- Holds an automatic oil pump upright on the deck of a robot's rail carriage.
- Datum: the deck's top, the pump's mounting face, and the middle between the pump's two screws.
- Pump: M6 threads 54 mm apart, 250 mm above the deck. Its body is 90 mm wide and 114 mm deep, and reaches from 60 to 360 mm above the deck.
- Deck: two M6 threads on the side away from the pump, 32 mm from the mounting face, at −75 and +92 mm along it.
- Load: 5.5 kg with oil, its centre 57 mm from the mounting face and 210 mm up. The carriage can brake at 8 m/s², square to that face.
- Room: 110 mm behind the mounting face, and from −135 to +200 mm along it.
- Oil drips and weld dust. 200 a year.

An L of bent sheet does this job: the pump hangs on the upright, and the foot turns away from it, so the deck screws stay within reach of a key. It is S235, 3.04 mm thick, cut by laser, bent once and painted.

The upright is 288 mm high, 38 mm above the pump's screws. The foot is 50 mm deep and puts the deck screws 18 mm from its edge. The sheet is 213 mm wide, which takes in both deck threads.

Braking gives 5.5 × 8 = 44 N at 210 mm, or 9.2 N m, and the pump's overhang adds 3.1 N m. At the bend, a section of 213 × 3.04 mm has a modulus of 328 mm³, so the stress is about 38 MPa. That is low enough for years of stops and starts without ribs or gussets. All four holes are 6.6 mm.

The part in FreeCAD (millimetres):

```python
"""Pump bracket, drawn where it stands on the robot: the deck's top is z = 490, the pump's mounting face x = 486, with the pump toward -x, and the middle between the pump's screws y = -365."""

import math
import FreeCAD as App
import Part
from FreeCAD import Vector

CLEAR = {3: 3.4, 4: 4.5, 5: 5.5, 6: 6.6, 8: 9, 10: 11, 12: 13.5, 16: 17.5}

TRAY_THICK = 3.04
DECK_TOP = 490
PUMP_GUARD, PUMP_GUARD_AT = (-463, -250, 288, 50), 486
PUMP_SCREWS, PUMP_GUARD_SCREWS = ((-392, 740), (-338, 740)), ((518, -440), (518, -273))

start, end, height, width = PUMP_GUARD
inner = TRAY_THICK
outer = inner + TRAY_THICK
bend_x, bend_z = PUMP_GUARD_AT + outer, DECK_TOP + outer


def at(x, z):
    """A point of the section, relative to the pump's mounting face and the deck's top."""
    return Vector(PUMP_GUARD_AT + x, start, DECK_TOP + z)


def bend(r):
    """A quarter arc about the bend's centre, from the upright leg to the foot."""
    s = r * math.sqrt(0.5)
    return Part.Arc(Vector(bend_x - r, start, bend_z),
                    Vector(bend_x - s, start, bend_z - s),
                    Vector(bend_x, start, bend_z - r)).toShape()


# The section of the bent sheet
section = Part.Wire([
    Part.makeLine(at(0, height), at(0, outer)),
    bend(outer),
    Part.makeLine(at(outer, 0), at(width, 0)),
    Part.makeLine(at(width, 0), at(width, TRAY_THICK)),
    Part.makeLine(at(width, TRAY_THICK), at(outer, TRAY_THICK)),
    bend(inner),
    Part.makeLine(at(TRAY_THICK, outer), at(TRAY_THICK, height)),
    Part.makeLine(at(TRAY_THICK, height), at(0, height)),
])
sheet = Part.Face(section).extrude(Vector(0, end - start, 0))

# deck screws
holes = [Part.makeCylinder(CLEAR[6] / 2, TRAY_THICK + 2, Vector(x, y, DECK_TOP - 1), Vector(0, 0, 1))
         for x, y in PUMP_GUARD_SCREWS]
# pump screws
holes += [Part.makeCylinder(CLEAR[6] / 2, TRAY_THICK + 2, Vector(PUMP_GUARD_AT - 1, y, z), Vector(1, 0, 0))
          for y, z in PUMP_SCREWS]

result = sheet.cut(holes)
Part.show(result)
```
